If the control fails, this part ends the swing of a robot's upper arm by meeting lugs on the column.

- Contact point: 52 mm ahead of the shoulder axis and 140 mm above it, on the arm's flat face. That is a radius of 149 mm.
- Lugs: between radii 137 and 163 mm. Their tops are 16 mm from the arm's face; the next surface behind them is 54 mm away.
- A reducer nose, 206 mm across, lies round the shoulder axis.
- The arm is cast aluminium. It can take a pocket 10 mm deep and threads below it.
- A polyurethane ring, 44 mm across and 22 mm long, is pressed over the contact part for slow run-ins.
- The shoulder drive peaks at 4,000 N m. At 1.5 times that, this part must yield before the arm does.
- It must be replaceable with the arm in place. Make 200 a year.

The part is a fuse, so its strength has to be right rather than high. At 6,000 N m the lug pushes with 6,000 / 0.149 = 40 kN. Acting at half of the pin's 24 mm height, that bends its root with about 480 N m. In 50 mm bar S355 yields at 335 MPa or more, so a 20 mm pin turns plastic at 20³ / 6 × 335 = 447 N m or more, and this steel bends rather than snaps. A strong bar may reach 450 MPa. Its pin starts to yield at π × 20³ / 32 × 450 = 353 N m, so it still takes a set at 6,000 N m, but it turns fully plastic only at 600 N m, when the lug pushes with 600 / 0.012 = 50 kN.

Pin and foot are milled in one piece from flat bar, with a 1 mm radius at the root. The foot measures 84 × 54 × 24 mm and sinks 10 mm into the arm, so the pocket's wall takes the push: 40,000 / (54 × 10) = 74 MPa. At 50 kN that is 93 MPa. Heat-treated A356 castings yield at about 165 MPa, so the pin goes first even when its bar is strong. The foot stands 14 mm proud and passes 2 mm under the lugs.

Two M10 screws, 38 mm behind the pin, clear the polyurethane ring. Their heads are sunk in bores 17 mm across and 11 mm deep. With them out, the foot lifts from its pocket.

The part in FreeCAD (millimetres):

```python
"""Stop pin of J2, the shoulder. The origin lies on the pin's axis at the pocket's floor, 10 mm below the arm's face; x points ahead and z toward the column."""

import FreeCAD as App
import Part
from FreeCAD import Vector

LEAD = 0.5  # lead-in on seats and spigots

# A stop pin on a foot, which is screwed into a pocket of the arm. The pin is the weak link: it bends at one and a half times its joint's peak torque,
# while the pocket bears under half of what it could. With its screws out, the foot lifts from the pocket and slides away between the links.
x0, x1, y0, y1, r = -70, 14, -27, 27, 7  # foot and its corner radius
thick = 24
d, length = 20, 24  # pin: diameter and length
screw_d = 11  # clearance for M10
spots = [(-38, -14), (-38, 14)]
bore = (17, 11)  # a counterbore's diameter and depth
PIN_ROOT = 1  # radius at the foot of a screwed stop pin

foot = Part.makeBox(x1 - x0, y1 - y0, thick, Vector(x0, y0, 0))
uprights = [e for e in foot.Edges if abs(e.CenterOfMass.z - thick / 2) < 0.01]
foot = foot.makeFillet(r, uprights)

top = thick + length
pin = Part.makeCylinder(d / 2, top - 1, Vector(0, 0, 1))
pin = pin.makeChamfer(LEAD, [e for e in pin.Edges if abs(e.CenterOfMass.z - top) < 0.01])

stop = foot.fuse(pin).removeSplitter()
root = [e for e in stop.Edges if e.CenterOfMass.distanceToPoint(Vector(0, 0, thick)) < 0.01]
stop = stop.makeFillet(PIN_ROOT, root)

wide, deep = bore
for x, y in spots:
    hole = Part.makeCylinder(screw_d / 2, thick + 2, Vector(x, y, -1))
    head = Part.makeCylinder(wide / 2, deep + 1, Vector(x, y, thick - deep))
    stop = stop.cut(hole.fuse(head))

result = stop
Part.show(result)
```
